Body of a microplate gripper: it carries jaws, motor and sensors, and rises 3.5 mm in a 77 mm drum on landing. Axis vertical, z from the gripper's underside, jaws moving along y.

Two 4 mm shoulder screws hang it from the drum's roof (z = 21) at (29, 14) and (-29, -14), heads 7 mm across and 3 mm high, topped at z = 9. Above: a spigot's 33 mm flange on z = 10.5 and a sensor 4.5 mm high. A second sensor, 15 x 5 x 4.5, lies sunk at (25.2, 6.1), its face down at z = 8.4, and watches for the rocker's edge. Below: a cover, top at z = 1.21, and under it the centring plate that lands on the pile, screwed to the body at (-30, 0) and (30, 0). Two jaw slides, 4.76 thick, travel 2.75 mm in and 2.5 mm out; each has a crossbar from y = 11 to 15 and legs from x = 15 to 21.5 on both sides; springs 4.5 mm across push them from y = 35. A rocker 1.52 thick, 54 long, with a 14.25 mm eye, lies on them at z = 6.12. The motor sits on z = 10.5, two M1.6 screws 9 mm apart. Its cam's set screw, at z = 3.6 and facing 204° from the x axis when a plate is held, must stay reachable. Payload 0.5 kg; 150 a year.

Nearly everything in the gripper is guided by this disc, so I make it from one piece of aluminium 6061-T6: turned to 76 mm, which leaves 0.5 mm in the drum, then milled from both faces.

From below, the slides' ways go up to z = 6.12. With the cover that gives the slides 0.15 mm of play in height, and 0.1 to 0.2 mm beside each leg. Pockets for the springs run out to y = 35. A deeper pocket, to z = 7.8, lets the rocker swing round a 14 mm boss left in the middle.

The top is at z = 12, so the sensor on it stays 1 mm below the roof when the body is fully up. A shallow recess centres the spigot's flange.

The body rests on the screws' heads with 3 mm of metal. One screw runs in a radial slot 4.04 mm wide, which stops the body from turning; the other has a loose 4.2 mm hole, so the two can't bind. A 3 mm hole from the rim leads a driver to the set screw.

The model, in CadQuery:

```python
"""Floating body."""

import math
import cadquery as cq

GRIP = 69
PITCH = {1.6: 0.35, 2: 0.4, 2.5: 0.45, 3: 0.5, 4: 0.7, 5: 0.8, 6: 1.0, 8: 1.25}
CLEAR = {1.6: 1.8, 2: 2.4, 2.5: 2.9, 3: 3.4, 4: 4.5, 5: 5.5, 6: 6.6}
COUNTERBORE = {1.6: 3.5, 2.5: 5.0, 3: 6.0, 4: 8.0, 5: 9.5, 6: 11.0}
LEAD_IN = 0.5
SENSOR = (15, 5, 4.5)
SENSOR_HOLE_X = -4.5
DRUM_ROOF = 21
BODY_R, BODY_TOP, HAND_COVER_T = 38, 12, 1.21
GRIP_MOTOR_Z = 10.5
GRIP_MOTOR_HOLES = 9
SPIGOT_FLANGE = (33, 3)
SPIGOT_PCD = 27
SPIGOT_SCREW_ANGLES = (115, 165)
HANGERS, HANGER_L, HANGER_SLOT = [(29, 14), (-29, -14)], 12, (4.8, 4.04)  # shoulder screws; the first keys the body in a radial slot
HAND_COVER_SCREWS, CENTRING_SCREWS = [(-8.5, 29), (8.5, -29)], [(-30, 0), (30, 0)]
GRIP_SENSOR_AT, GRIP_SENSOR_TURN, GRIP_SENSOR_Z, CONTACT_SENSOR_AT = (25.2, 6.1), 169, 8.4, (-25.5, 6.5)
JAW_Z = 1.28
LEG_X = (15, 21.5)
SLIDE_BAR_Y = (11, 15)
JAW_SHUT = 2.75
JAW_OPEN = 2.5
SLIDE_WAY_Z = 6.12  # 0.15 of play, greased
ROCKER_W = 6
ROCKER_R = 27
ROCKER_EYE = (14.25, 19)
ROCKER_ROOM = 7.8
ROCKER_PIN_AT = (sum(LEG_X) / 2, sum(SLIDE_BAR_Y) / 2)
ROCKER_PLAY = 0.25
CAM_T = 4.5
PEG_ANGLE = 135
CAM_Z, CAM_SCREW_ANGLE = JAW_Z + 0.1, 270 - PEG_ANGLE  # the cam's set screw lies opposite the peg on the cam's underside
SPRING_D = 4.5
SPRING_L = 20


def polar(r, angle):
    return r * math.cos(math.radians(angle)), r * math.sin(math.radians(angle))


def ring(d, count=4, first=45):
    return [polar(d / 2, first + k * 360 / count) for k in range(count)]


def half_section(*points):
    """A round piece, from its (radius, z) outline."""
    return cq.Workplane("XZ").polyline(points).close().revolve(360, (0, 0, 0), (0, 1, 0))


def bore(points, d, z, depth):
    """Round holes that run up from z, or down if depth is negative."""
    return cq.Workplane("XY", origin=(0, 0, z)).pushPoints(points).circle(d / 2).extrude(depth)


def tap(d, depth):
    """A blind thread that runs up from the origin, with its core hole running on to the drill's point."""
    core, end = d - PITCH[d], depth + 1.8 * PITCH[d]
    return half_section((0, 0), (d / 2, 0), (d / 2, depth), (core / 2, depth), (core / 2, end), (0, end + 0.3 * core))


SPIGOT_SCREWS = [place for angle in SPIGOT_SCREW_ANGLES for place in ring(SPIGOT_PCD, 2, angle)]
GRIP_SEAT = cq.Plane(origin=(*GRIP_SENSOR_AT, GRIP_SENSOR_Z), xDir=(*polar(1, GRIP_SENSOR_TURN), 0), normal=(0, 0, 1))


def floating_body_outline():
    """Outside of the floating body from the bottom up and into the seat of the spigot's flange, as (radius, z)."""
    seat = SPIGOT_FLANGE[0] / 2
    return [(BODY_R, HAND_COVER_T), (BODY_R, BODY_TOP - LEAD_IN), (BODY_R - LEAD_IN, BODY_TOP), (seat + 0.3, BODY_TOP), (seat, BODY_TOP - 0.3), (seat, GRIP_MOTOR_Z)]


def rocker_angle(travel):
    return math.degrees(math.atan2(ROCKER_PIN_AT[1] + travel, ROCKER_PIN_AT[0]))


island, seat = SLIDE_BAR_Y[1] + JAW_OPEN + 0.3, SLIDE_BAR_Y[1] + SPRING_L
body = half_section((0, HAND_COVER_T), *floating_body_outline(), (0, GRIP_MOTOR_Z))

# the slides' ways, and a pocket for each spring
islands = (
    cq.Workplane("XY")
    .pushPoints([(0, island + BODY_R / 2), (0, -island - BODY_R / 2)])
    .rect(2 * LEG_X[0] - 0.4, BODY_R)
    .extrude(SLIDE_WAY_Z)
    .edges("|Z")
    .fillet(2.5)
)
spring_ends = (
    cq.Workplane("XY")
    .pushPoints([(0, seat - 1.75), (0, 1.75 - seat)])
    .slot2D(SPRING_D + 4.5, 3.5)
    .extrude(SLIDE_WAY_Z)
)
ways = (
    cq.Workplane("XY")
    .rect(2 * LEG_X[1] + 0.2, 3 * BODY_R)
    .extrude(SLIDE_WAY_Z)
    .cut(islands)
    .union(cq.Workplane("XY").rect(SPRING_D + 0.6, 2 * seat).extrude(SLIDE_WAY_Z))
    .union(spring_ends)
)
body = body.cut(ways)

# the rocker swings in this pocket, on the boss that is left in its middle
rocker_pocket = (
    cq.Workplane("XY")
    .rect(2 * ROCKER_R + 1.6, ROCKER_W + 6.5)
    .extrude(ROCKER_ROOM)
    .edges("|Z")
    .fillet(5)
    .rotate((0, 0, 0), (0, 0, 1), rocker_angle((JAW_OPEN - JAW_SHUT) / 2))
    .union(cq.Workplane("XY").circle(ROCKER_EYE[1] / 2 + 1.5).extrude(ROCKER_ROOM))
    .cut(cq.Workplane("XY").circle((ROCKER_EYE[0] - ROCKER_PLAY) / 2).extrude(ROCKER_ROOM))
)
body = body.cut(rocker_pocket)

# wide enough to set the sensor by swinging it on its screw
body = body.cut(
    cq.Workplane(GRIP_SEAT).rect(SENSOR[0] + 4, SENSOR[1] + 2).extrude(SENSOR[2]).edges("|Z").fillet(3.3)
)
# its face is in the open, over the steel rocker's edge when the jaws shut on nothing
body = body.cut(
    cq.Workplane(GRIP_SEAT)
    .center(5, 0)
    .rect(SENSOR[0] - 6, SENSOR[1] + 2)
    .extrude(SLIDE_WAY_Z - GRIP_SENSOR_Z)
    .edges("|Z")
    .fillet(3.3)
)
body = body.cut(cq.Workplane(GRIP_SEAT).center(SENSOR_HOLE_X, 0).circle(2 / 2).extrude(-BODY_TOP))

# the grip motor's shaft and screws
motor_screws = ring(GRIP_MOTOR_HOLES, 2, 0)
body = (
    body.cut(bore([(0, 0)], 4.2, SLIDE_WAY_Z, GRIP_MOTOR_Z))
    .cut(bore(motor_screws, CLEAR[1.6], SLIDE_WAY_Z, GRIP_MOTOR_Z - SLIDE_WAY_Z))
    .cut(bore(motor_screws, COUNTERBORE[1.6], SLIDE_WAY_Z, 2.4))
)

# the hangers
hanger_slot = (
    cq.Workplane("XY")
    .center(*HANGERS[0])
    .slot2D(*HANGER_SLOT, angle=math.degrees(math.atan2(*HANGERS[0][::-1])))
    .extrude(BODY_TOP)
)
body = (
    body.cut(hanger_slot)
    .cut(bore(HANGERS[1:], 4.2, HAND_COVER_T, BODY_TOP))
    .cut(bore(HANGERS, 7.5, HAND_COVER_T, DRUM_ROOF - HANGER_L - HAND_COVER_T))
)

# screws of the hand's cover, the centring, the spigot and the contact sensor
for x, y in HAND_COVER_SCREWS + CENTRING_SCREWS:
    body = body.cut(tap(3, 5.8).translate((x, y, HAND_COVER_T)))
body = body.cut(bore(SPIGOT_SCREWS, 2.5, GRIP_MOTOR_Z, -GRIP_MOTOR_Z))
body = body.cut(
    tap(2, 4.3)
    .rotate((0, 0, 0), (1, 0, 0), 180)
    .translate((CONTACT_SENSOR_AT[0] + SENSOR_HOLE_X, CONTACT_SENSOR_AT[1], BODY_TOP))  # it looks up at the drum's roof
)

# the driver's way to the cam's set screw
body = body.cut(
    cq.Workplane("YZ", origin=(BODY_R, 0, CAM_Z + CAM_T / 2))
    .circle(3 / 2)
    .extrude(LEG_X[0] - BODY_R)
    .rotate((0, 0, 0), (0, 0, 1), GRIP + CAM_SCREW_ANGLE)
)

result = body
```
